A robot's cable bundle, 31 mm thick, passes up through a grease-filled gearbox. A fixed tube has to keep the two apart. Heights count upward from the underside of the base's deck.
- The deck is 24 mm thick with a 62 mm H7 bore. Below it are four M5 threads on an 80 mm circle and an O-ring groove, 62 mm inside and 67.4 mm outside.
- A hollow gear shaft, 64 mm bore, spins round the tube above the deck.
- A lip seal for a 60 mm shaft sits at 140 to 147 mm, in a housing that turns up to 195°/s. Its lip points down, and the tube enters from below.
- Over the seal the housing's bore is 62 mm and ends at 152 mm.
- The cables twist and slide inside.

The seal fixes the outside at 60 mm, which leaves 2 mm to the spinning gear shaft. A bore of 52 gives the 31 mm bundle room to twist and leaves a wall of 4. I turn the sleeve from hollow C45 bar, which saves boring it from solid.

The tube rises 158 mm, 11 past the seal and 6 past the turning housing. Because it meets the lip from the wrong side, its tip is a 20° cone, 4 mm smaller across, that opens the lip instead of folding it. At 195°/s the track slides at only 0.1 m/s, so I leave it unhardened.

The lowest 12 mm are 61.96 across and centre the sleeve in the deck. With 0.02 play a side, a sharp upper edge could nick the O-ring and catch in the bore on the way in, so it has a 0.5 mm chamfer. A flange 96 across and 6 thick covers the O-ring and takes the four screws. Both ends of the bore have a 1 mm chamfer, so the cables do not rub on a sharp edge.

The part in build123d (millimetres):

```python
"""Cable sleeve, drawn upside down: z = 0 is the underside of the deck and +z points down, so the tube's tip is at z = -158."""

import math
from functools import cache
from typing import NamedTuple
from build123d import *

FRONT = (1, 0, 0)
DOWN = (0, 0, -1)
PITCH = {3: 0.5, 4: 0.7, 5: 0.8, 6: 1, 8: 1.25, 10: 1.5, 12: 1.75, 16: 1.5, 22: 1.5, 36: 1.5}  # ISO 261; from M16 on, the fine threads of plugs and sockets
CLEARANCE = {3: 3.4, 4: 4.5, 5: 5.5, 6: 6.6, 8: 9, 10: 11, 12: 13.5, 16: 18}  # ISO 273
CAP_HEAD = {3: (5.5, 2.5), 4: (7, 3), 5: (8.5, 4), 6: (10, 5), 8: (13, 6), 10: (16, 8), 12: (18, 10), 16: (24, 14)}  # ISO 4762
FLIP = Rot(180, 0, 0)
LEAD = 0.5  # lead-in chamfer of seats, spigots and shaft ends
FIT = 0.04  # play of a spigot in its H7 seat
SEAL_CONE = 20  # ISO 6194-1: degrees of the lead-in on a shaft that enters its seal against the lip


def facing(normal, x=0, y=0, z=0):
    """The plane through a point that looks along one of the six directions."""
    return Plane((x, y, z), x_dir=(0, normal[0], 0) if normal[0] else FRONT, z_dir=normal)


def circle_of(diameter, count, start=0, group=(0,)):
    """Points on a pitch circle: count groups, each with a point at every angle of group."""
    angles = [math.radians(start + 360 * k / count + a) for k in range(count) for a in group]
    return [(diameter / 2 * math.cos(a), diameter / 2 * math.sin(a)) for a in angles]


class Holes(NamedTuple):
    """Equal holes that go into the metal behind a plane."""

    plane: Plane
    points: list
    d: float
    depth: float
    kind: str = "drilled"  # or "reamed", "tapped", "tapped through", "spot-faced"
    fine: float = 0  # pitch of a fine thread

    @property
    def pitch(self):
        return self.fine or PITCH[self.d]

    @property
    def places(self):
        return [self.plane.location * Pos(u, v) for u, v in self.points]

    @property
    def drill_depth(self):
        return self.depth + (3 * self.pitch if self.kind == "tapped" else 1 if self.kind == "reamed" else 0)

    @property
    def from_behind(self):
        """The same through holes, seen from their other end."""
        return self._replace(plane=Plane(self.plane.offset(-self.depth).location * FLIP), points=[(u, -v) for u, v in self.points])

    def spot_faces(self, d, rise=4):
        return Holes(self.plane.offset(rise), self.points, d, rise, "spot-faced")


class Bolting(NamedTuple):
    """ISO 4762 screws through a joint face. The plane looks toward the heads, which stand grip above it."""

    name: str
    plane: Plane
    points: list
    d: int
    length: int
    grip: float
    wall: float = 0  # thickness of a wall that is tapped right through
    washer: float = 0  # or a gap that the screws draw on

    @property
    def tapped(self):
        if self.wall:
            return Holes(self.plane, self.points, self.d, self.wall, "tapped through")
        return Holes(self.plane, self.points, self.d, math.ceil(self.length - self.grip - self.washer + 2 * PITCH[self.d]), "tapped")

    @property
    def clear(self):
        return Holes(self.plane.offset(self.grip), self.points, CLEARANCE[self.d], self.grip)

    @property
    def copies(self):
        return each(self.name, len(self.points))

    def seen_from(self, plane):
        """The same screws in the coordinates of a piece that stands on the plane."""
        return self._replace(plane=Plane(plane.location.inverse() * self.plane.location))

    @property
    def own(self):
        """For a piece that stands on the joint face, with the heads above it."""
        return self._replace(plane=Plane.XY)

    @property
    def flipped(self):
        """For a piece that stands on the joint face, with the heads below it."""
        return self._replace(plane=Plane(FLIP))

    def screws(self, link):
        return [link * place * Pos(0, 0, self.washer) * make_cap_screw(self.d, self.length) for place in self.clear.places]


class Round(NamedTuple):
    """A turned shape that rises from z = start. Outside and inside are steps of (diameter, z where it ends)."""

    start: float
    outside: list
    inside: list = ()
    edge: float = LEAD
    cones: tuple = (0, 0)  # what the bottom and the top end lose in diameter, to lead on a seal's lip

    def contour(self, inner=False):
        """The (radius, z) corners of one side from bottom to top, with the outer corners chamfered where the step is more than twice the chamfer."""
        steps, into = (self.inside, 1) if inner else (self.outside, -1)
        points, low = [], self.start
        for k, (d, high) in enumerate(steps):
            drops = [into * (steps[n][0] - d) / 2 if 0 <= n < len(steps) else math.inf for n in (k - 1, k + 1)]
            first, last = (self.edge if d and drop > 2 * self.edge else 0 for drop in drops)
            points += [(d / 2 + into * first, low), (d / 2, low + first), (d / 2, high - last), (d / 2 + into * last, high)]
            low = high
        for cone, tip, way in zip(self.cones, (0, -1), (1, -1)):
            if cone and not inner:
                (_, z), (radius, _) = points[tip], points[tip + way]
                points[tip], points[tip + way] = (radius - cone / 2, z), (radius, z + way * cone / 2 / math.tan(math.radians(SEAL_CONE)))
        return list(dict.fromkeys(points))

    @property
    def end(self):
        return self.outside[-1][1]


def each(piece, count, first=1):
    return [f"{piece}-{k}" for k in range(first, first + count)]


DECK_UNDER = 88
SLEEVE = Round(-158, [(60, -12), (62 - FIT, 0), (96, 6)], [(52, 6)], 1, cones=(4, 0))
SLEEVE_SCREWS = Bolting("Sleeve screw", facing(DOWN, z=DECK_UNDER), circle_of(80, 4, 45), 5, 16, 6)


def outline(corners):
    """A face in the xy plane from corners (u, v) or (u, v, radius)."""
    points = [corner[:2] for corner in corners]
    clockwise = sum(a[0] * b[1] - a[1] * b[0] for a, b in zip(points, points[1:] + points[:1])) < 0
    with BuildSketch() as sketch:
        Polygon(*(points[::-1] if clockwise else points), align=None)
        for u, v, *radius in corners:
            if radius:
                fillet(sketch.vertices().sort_by_distance((u, v, 0))[0], radius[0])
    return sketch.face()


def spun(corners, plane=Plane.XY):
    """A solid of revolution about the plane's normal, from corners (radius, height) or (radius, height, rounding)."""
    with BuildPart() as solid:
        revolve(Plane.XZ * outline(corners), Axis.Z)
    return plane.location * solid.part


def turned(shape):
    inside = shape.contour(inner=True) or [(0, shape.start), (0, shape.end)]
    return spun(shape.contour() + inside[::-1])


def drill(*patterns):
    """Cuts patterns of holes in the part that is being built. A thread is plain, with its tap drill running on."""
    for holes in patterns:
        radius = holes.d / 2
        wall = [(0, 0), (radius, 0), (radius, -holes.depth)]
        if holes.drill_depth > holes.depth:
            core = radius - (holes.pitch if holes.kind == "tapped" else 0.2) / 2
            wall += [(core, -holes.depth), (core, -holes.drill_depth), (0, -holes.drill_depth - core * math.tan(math.radians(20)))]
        else:
            wall.append((0, -holes.depth))
        tool = spun(wall)
        add([place * tool for place in holes.places], mode=Mode.SUBTRACT)


@cache
def make_cap_screw(d, length):
    head, key = CAP_HEAD[d]
    with BuildPart() as screw:
        add(spun([(0, -length), (d / 2 - 0.6, -length), (d / 2, 0.6 - length), (d / 2, 0), (head / 2, 0), (head / 2, 0.9 * d), (head / 2 - 0.1 * d, d), (0, d)]))
        with BuildSketch(Plane.XY.offset(d)):
            RegularPolygon(key / 2, 6, major_radius=False)
        extrude(amount=-0.55 * d, mode=Mode.SUBTRACT)
    return screw.part


with BuildPart() as sleeve:
    add(turned(SLEEVE))
    # The spigot's step is too low for a chamfer from Round, so its lead-in through the O-ring and into the deck is cut here
    spigot_top = SLEEVE.outside[0][1]
    chamfer(sleeve.edges().filter_by_position(Axis.Z, spigot_top - 0.1, spigot_top + 0.1).sort_by(SortBy.LENGTH)[-1], LEAD)
    drill(SLEEVE_SCREWS.own.clear)

result = sleeve.part
```
